On a robot's tapered climbing arm, a toothed belt runs from a large pulley to a small idler. Something must support and guide each straight run when a step presses on it.

Datum: the line of the belt's tooth tips, with x from the foot of the large pulley's radius.

- Belt: 44 mm wide. A central rib, 10 mm wide, stands 5.5 mm past the teeth.
- Pulley: centre at x = 0, 85.6 mm below the line, outside radius 88 mm.
- Idler: centre at x = 295, 36 mm below, radius 36 mm.
- Side plates: 47 mm apart, 3 and 5 mm thick. Their edges are notched 8.3 mm below the line from x = 7.5 to 262.5.
- Cross rods: 8 mm diameter, at x = 80, 165 and 248, all 16 mm below.
- Load: 330 N inward, half the robot's weight.
- Sliding contact in dry dust; 16 a year.

Support, side guidance and mounting can be one piece if it is printed, so I use PA12 powder and need no mould.

The running face lies 0.2 mm under the tooth tips. An 11 mm groove, reaching 6 mm below the tooth tips, clears the rib with 0.5 mm at each side. Lips 254 mm long lie in the plates' notches and rise 3.5 mm beside the belt. They stand 45 mm apart, again 0.5 mm clear at each side. Each lip has two 10 mm gaps.

The body is hollow underneath. A 4.3 mm deck joins two 2.25 mm side walls, with a deeper spine only under the groove. The walls hang on the three cross rods through 8.6 mm holes, so the rail needs no screws. If one rod took all 330 N, the pressure would be 330 / (2 × 2.25 × 8) = 9 MPa.

The ends are cut to arcs that clear pulley and idler.

The part in build123d (millimetres):

```python
"""Flipper rail."""

import math
from collections import namedtuple
from functools import cache
from build123d import *

BELT_PITCH = 10
BELT_LAND = 1
TOOTH_H = 2.5
RIB_W, RIB_H, RIB_PLAY = 10, 8, 0.5  # notched guide rib inside the belts, 5.5 past the teeth, and its play at each side
PULLEY_TEETH = 56
PITCH_R = PULLEY_TEETH * BELT_PITCH / (2 * math.pi)
BELT_INSIDE = BELT_LAND + TOOTH_H  # from the pitch line to the teeth's tips
FLIP_TEETH = 101
IDLER_R = 36
PLATE_T = 3
PLATE_GAP = 47
SPACER_D = 8
GUIDE_FROM, GUIDE_TO, GUIDE_H, GUIDE_LIP, GUIDE_SPACERS, GUIDE_SPACER_IN = 8, 262, 23, 8, (80, 165, 248), 16
GUIDE_FENCE, GUIDE_NOTCH = 3.5, 10  # the lips stand up beside the belt, with a gap at the first two spacers
CLEARANCE = {2.5: 2.9, 3: 3.4, 4: 4.5, 5: 5.5, 6: 6.6, 8: 9}
RECESS = 2  # of heads under a face that wears
THREAD_PITCH = {2.5: 0.45, 3: 0.5, 4: 0.7, 5: 0.8, 6: 1, 8: 1.25}
UP = (0, 0, 1)
Holes = namedtuple("Holes", "kind d depth way points")


def grid(xs, ys, zs):
    xs, ys, zs = (v if isinstance(v, (tuple, list)) else (v,) for v in (xs, ys, zs))
    return [(x, y, z) for x in xs for y in ys for z in zs]


def polar(r, degrees):
    return (r * math.cos(math.radians(degrees)), r * math.sin(math.radians(degrees)))


def drill_depth(holes):
    """A blind thread is drilled two pitches deeper than it is tapped."""
    return round(holes.depth + 2 * THREAD_PITCH[holes.d], 1) if holes.kind == "blind" else holes.depth


def countersink(kind, d):
    """The mouth for an ISO 10642 head."""
    return round(2.24 * d + 2 * RECESS * (kind == "recessed"), 2)


def turned(profile):
    """The half section through (radius, z) corners; a third number is a corner's chamfer."""
    with BuildSketch(Plane.XZ) as section:
        with BuildLine():
            Polyline(*broken(profile), close=True)
        make_face()
    return section.sketch


def broken(profile):
    corners = []
    for k, (r, z, *edge) in enumerate(profile):
        for other in (profile[k - 1], profile[(k + 1) % len(profile)]) if edge else ():
            run = math.dist((r, z), other[:2])
            corners.append((r + (other[0] - r) * edge[0] / run, z + (other[1] - z) * edge[0] / run))
        corners += [] if edge else [(r, z)]
    return corners


@cache
def hole_shape(kind, d, depth, drilled):
    r = (CLEARANCE[d] if kind in ("clear", "sunk", "recessed") else d) / 2
    wall = [(r, 0), (r, -depth), (0, -depth)]
    if kind in ("sunk", "recessed"):
        wall[:1] = [(countersink(kind, d) / 2, 0), (r, r - countersink(kind, d) / 2)]
    if kind == "blind":
        core = (d - THREAD_PITCH[d]) / 2
        wall[2:] = [(core, -depth), (core, -drilled), (0, -drilled - 0.6 * core)]
    if kind == "socket":
        wall[2:] = [(0, -depth - 0.6 * r)]
    with BuildPart() as tool:
        revolve(turned([(0, 0), *wall]), Axis.Z)
    return tool.part


def mouths(holes):
    return [Plane(point, z_dir=-Vector(holes.way)).location for point in holes.points]


def drill(*patterns):
    for holes in patterns:
        with Locations(*mouths(holes)):
            add(hole_shape(holes.kind, holes.d, holes.depth, drill_depth(holes)), mode=Mode.SUBTRACT)


def hull_of(*circles):
    """The outline drawn tight round circles (x, y, r) that are given clockwise."""
    normals = tangents(circles)
    with BuildSketch() as outline:
        with BuildLine():
            for k, (x, y, r) in enumerate(circles):
                sweep = (normals[k - 1] - normals[k]) % 360
                CenterArc((x, y), r, normals[k], sweep)
                x1, y1, r1 = circles[(k + 1) % len(circles)]
                Line(Vector(x, y) + polar(r, normals[k]), Vector(x1, y1) + polar(r1, normals[k]))
        make_face()
    return outline.sketch


def tangents(circles):
    return [math.degrees(math.atan2(y1 - y0, x1 - x0) + math.acos((r0 - r1) / math.hypot(x1 - x0, y1 - y0)))
            for (x0, y0, r0), (x1, y1, r1) in zip(circles, circles[1:] + circles[:1])]


class Loop:
    """The pitch line of a belt or chain, clockwise round its wheels (x, y, r), measured in pitches from the first wheel's -x side."""

    def __init__(self, wheels, pitch, teeth=None):
        self.wheels, self.spans, normals = wheels, [], tangents(wheels)
        for k, (x, y, r) in enumerate(wheels):
            sweep, (x1, y1, r1) = (normals[k - 1] - normals[k]) % 360, wheels[(k + 1) % len(wheels)]
            run = math.sqrt((x1 - x) ** 2 + (y1 - y) ** 2 - (r1 - r) ** 2)
            self.spans += [(sweep / 360 * (teeth[k] if teeth else 2 * math.pi * r / pitch), wheels[k], normals[k - 1], sweep, 0),
                           (run / pitch, wheels[k], normals[k], 0, run)]
        self.length = sum(span[0] for span in self.spans)
        self.start = self.spans[0][0] * ((normals[-1] - 180) % 360) / self.spans[0][3]

    def at(self, s, out=0):
        """The place s pitches along and "out" outside the line, with its y pointing outward."""
        s = (s + self.start) % self.length
        for count, (x, y, r), normal, sweep, run in self.spans:
            if s <= count + 1e-9:
                normal -= sweep * s / count
                return Location(Vector(x, y) + polar(r + out, normal) + polar(run * s / count, normal - 90), (0, 0, normal - 90))
            s -= count

    def outline(self, out):
        return hull_of(*[(x, y, r + out) for x, y, r in self.wheels])


def closed_loop(r0, r1, pitches, pitch, teeth=None):
    """The loop round two wheels whose distance takes up so many pitches."""
    apart = pitches * pitch / 3
    for _ in range(12):
        loop = Loop([(0, 0, r0), (apart, 0, r1)], pitch, teeth)
        apart += (pitches - loop.length) * pitch / 2
    return loop


FLIP_LOOP = closed_loop(PITCH_R, IDLER_R + BELT_INSIDE, FLIP_TEETH, BELT_PITCH)
FLIP_L = FLIP_LOOP.wheels[1][0]
FLIP_EDGE = Rot(0, 0, tangents(FLIP_LOOP.wheels)[0] - 90) * Pos(0, PITCH_R - BELT_INSIDE)  # along the teeth's tips of a flipper's upper run

to_pulley, groove, spine = FLIP_EDGE.inverse(), RIB_H - TOOTH_H + 0.5, RIB_W / 2 + 3
with BuildPart() as rail:
    with BuildSketch():
        with Locations((GUIDE_FROM, -0.2)):
            Rectangle(GUIDE_TO - GUIDE_FROM, GUIDE_H, align=(Align.MIN, Align.MAX))
        with Locations(to_pulley * Pos(FLIP_L, 0)):
            Circle(IDLER_R + 6, mode=Mode.SUBTRACT)
        with Locations(to_pulley):
            Circle(PITCH_R + 2, mode=Mode.SUBTRACT)
        Rectangle(2 * 42, 4 * GUIDE_H, mode=Mode.SUBTRACT)
    extrude(amount=PLATE_GAP / 2 - 0.25, both=True)
    for side in (Align.MIN, Align.MAX):  # hollow underneath, but for a spine under the groove
        with Locations((0, -4.5, spine if side == Align.MIN else -spine)):
            Box(2 * FLIP_L, GUIDE_H, PLATE_GAP / 2 - 2.5 - spine, align=(Align.MIN, Align.MAX, side), mode=Mode.SUBTRACT)
    with Locations((0, -groove - 2.5, 0)):
        Box(2 * FLIP_L, GUIDE_H, 2 * spine, align=(Align.MIN, Align.MAX, Align.CENTER), mode=Mode.SUBTRACT)
    Box(2 * FLIP_L, 2 * groove, RIB_W + 2 * RIB_PLAY, align=(Align.MIN, Align.CENTER, Align.CENTER), mode=Mode.SUBTRACT)
    with BuildSketch(*(Plane.XY.offset(z) for z in (PLATE_GAP / 2 - 1, -PLATE_GAP / 2 - PLATE_T))):  # lips, which lie in the plates' edges
        with Locations(((GUIDE_FROM + GUIDE_TO) / 2, (GUIDE_FENCE - GUIDE_LIP) / 2)):
            RectangleRounded(GUIDE_TO - GUIDE_FROM, GUIDE_LIP + GUIDE_FENCE, 2)
        with Locations(*grid(GUIDE_SPACERS[:2], 0, 0)):
            RectangleRounded(GUIDE_NOTCH, GUIDE_LIP + 1, 2, mode=Mode.SUBTRACT)
    extrude(amount=PLATE_T + 1)
    drill(Holes("plain", SPACER_D + 0.6, PLATE_GAP, UP, grid(GUIDE_SPACERS, -GUIDE_SPACER_IN, -PLATE_GAP / 2)))

result = rail.part
```
